- Guides and seals the rod of a boom-extension cylinder with 900 mm of stroke.
- Datum: the barrel's end face.
- Barrel: bore 50 mm, opened to 52 for the last 69 mm. A 12 mm port is centred 62 mm down, and oil must always reach it.
- Rod: 30 mm, hard-chromed.
- A cap nut (M60 × 1.5 inside) presses down at 8 mm above the end, through a lip with a 47 mm opening. The nut's top is at 20 mm.
- The piston must stop 67 mm below the end, with up to 45 kN.
- Seals: rod seal and wiper 30 × 38 × 7 mm; O-ring 47 × 3 mm with a 1.4 mm back-up ring.
- 230 bar at most. Yearly: 400.

Ductile iron runs well on chromed steel, so the gland is its own rod bearing and needs no bush. It is turned and grooved from cast bar.

The rod runs in 68 mm of plain bore below its seal. Most of that is a nose which reaches down to the piston's stop. It lengthens the bearing and keeps the piston well down the barrel at full stroke, so the rod stays well guided when it is furthest out. The nose is 40 mm across, which leaves a ring of space for oil to reach the port. The piston's 45 kN on its end face gives 83 MPa.

Above the nose a 20 mm spigot fits the 52 mm seat and carries the O-ring's groove, 5.4 mm wide with room for the back-up ring. The flange is 58 mm across and 8 thick, for the nut. The neck, 46 mm across, stands 4 mm above the nut and holds the wiper.

The model, in CadQuery:

```python
"""Small gland."""

import cadquery as cq

BORE, OUTSIDE, ROD, PITCH = 50, 60, 30, 1.5
GLAND_NOSE = 47
GLAND_SPIGOT = 20
GLAND_FLANGE = 8
GLAND_NECK = 16
HEAD_L = 20
SEAL_W = 7
SEAL_H = 4
BARREL_MOUTH = (1, 69)
BACKUP_T = 1.4
PIN_PLAY = 0.06

GLAND_TOP = HEAD_L + 4
ROD_SEAL_Z, WIPER_Z, GLAND_RING_Z = 1, GLAND_TOP - 10, -GLAND_SPIGOT / 2
GLAND_GROOVE = (GLAND_RING_Z - 2, GLAND_RING_Z + 2 + BACKUP_T)
GLAND_SEAT = BORE + 2 * BARREL_MOUTH[0]

rod, spigot, flange, neck = ROD / 2 + 0.05, (GLAND_SEAT - PIN_PLAY) / 2, (OUTSIDE - PITCH - 0.5) / 2, (ROD + GLAND_NECK) / 2
bottom, nose, groove, (low, high) = -GLAND_SPIGOT - GLAND_NOSE, BORE / 2 - 5, GLAND_SEAT / 2 - 2.4, GLAND_GROOVE
outside = [(rod, bottom), (nose, bottom), (nose, -GLAND_SPIGOT), (spigot - 1, -GLAND_SPIGOT), (spigot, 2 - GLAND_SPIGOT), (spigot, low), (groove, low),
           (groove, high), (spigot, high), (spigot, 0), (flange, 0), (flange, GLAND_FLANGE), (neck, GLAND_FLANGE), (neck, GLAND_TOP - 1), (neck - 1, GLAND_TOP), (rod + 1.5, GLAND_TOP)]
inside = [c for z, lip in ((WIPER_Z, rod + 1.5), (ROD_SEAL_Z, rod))
          for c in ((lip, z + SEAL_W), (ROD / 2 + SEAL_H, z + SEAL_W), (ROD / 2 + SEAL_H, z), (rod, z))]

# A half section (radius, z), to be revolved about z.
result = cq.Workplane("XZ").polyline(outside + inside).close().revolve(360, (0, 0, 0), (0, 1, 0))
```
